- Water for the steam generator of a CO2 incubator has to cross the compartment with the mains electrics. This part carries it, so that no hose or hose joint lies in there.
- Datum: cabinet's front face (y) and bench (z), mm. Everything lies in one upright plane.
- Upper end: a compression fitting for 3 mm tube, facing down. The tube ends 5 mm inside it, at y = 692, z = 277.
- Lower end: a union from 3 mm tube to hose, facing forward, at y = 545, z = 105. It is 8 across flats and is fitted beforehand.
- On the way it passes a panel at y = 624 through a grommet with a 16 mm bore, centred at z = 105. It is put in from behind.
- The rear cover's inner face is at y = 712.
- Flow: 3.5 g of sterile water a minute; the upper end gets hot from the boiler.
- 1,500 a year are needed.

A leaking hose beside mains parts is the danger here, so the water crosses that compartment in one piece of steel tube. It is 316, which bears sterile water and the boiler's heat, and it is passivated after bending.

The tube is 3 mm outside with a 0.5 mm wall. Its 2 mm bore is ample: 3.5 ml a minute through 3.1 mm² moves at only 19 mm/s. The whole pipe holds about 1 ml, so water that enters it reaches the boiler some 17 s later.

It goes down 172 mm and forward 147 mm, with a single bend of 15 mm radius, five times the diameter. More than 130 mm stays straight on each side of the bend, so both fittings grip round, unbent tube.

The lower leg is level and in line with the grommet. The pipe can therefore slide in from behind with its union already on. For the last 12 mm it is held 6 mm low, to pass under the upper fitting, and is then lifted into it; the grommet leaves the 3 mm tube 6.5 mm of play each way. The pipe ends 79 mm in front of the panel, so the hose joint lies outside the mains compartment.

The part in build123d (millimetres):

```python
"""Feed pipe. Takes the water through the mains compartment in steel, so that the hose ends in front of the panel.
The origin is the centre of the upper end, at y = 692, z = 277 in the cabinet; y points to the back and z up."""

from build123d import *

THIN = 1
ROOM_D = 575
RIM_Y = -4
BACK_Y = RIM_Y + ROOM_D + THIN
STRAP_ZS = (290, 880)
TUBE_XS = (-150, -205, -70)
STEAM_AT = (TUBE_XS[2], STRAP_ZS[0])
TUBE_L = 92
TUBE_PROUD = 20
TUBE_Y = BACK_Y - THIN - TUBE_PROUD + TUBE_L
BOILER = (24, 38)
BOILER_Y = TUBE_Y + 5
PIPE_D, PIPE_WALL, PIPE_R, PIPE_DROP, PIPE_Y, PIPE_END = 3, 0.5, 15, 13, BOILER_Y + BOILER[1] + 6, 545
HOSE_AT = (STEAM_AT[0], 105)
PIPE_LEGS = STEAM_AT[1] - PIPE_DROP - HOSE_AT[1], PIPE_Y - PIPE_END
CUT = Mode.SUBTRACT

down, forward = PIPE_LEGS
with BuildPart() as part:
    with BuildLine(Plane.YZ):
        FilletPolyline((0, 0), (0, -down), (-forward, -down), radius=PIPE_R)
    with BuildSketch():
        Circle(PIPE_D / 2)
        Circle(PIPE_D / 2 - PIPE_WALL, mode=CUT)
    sweep()

result = part.part
```
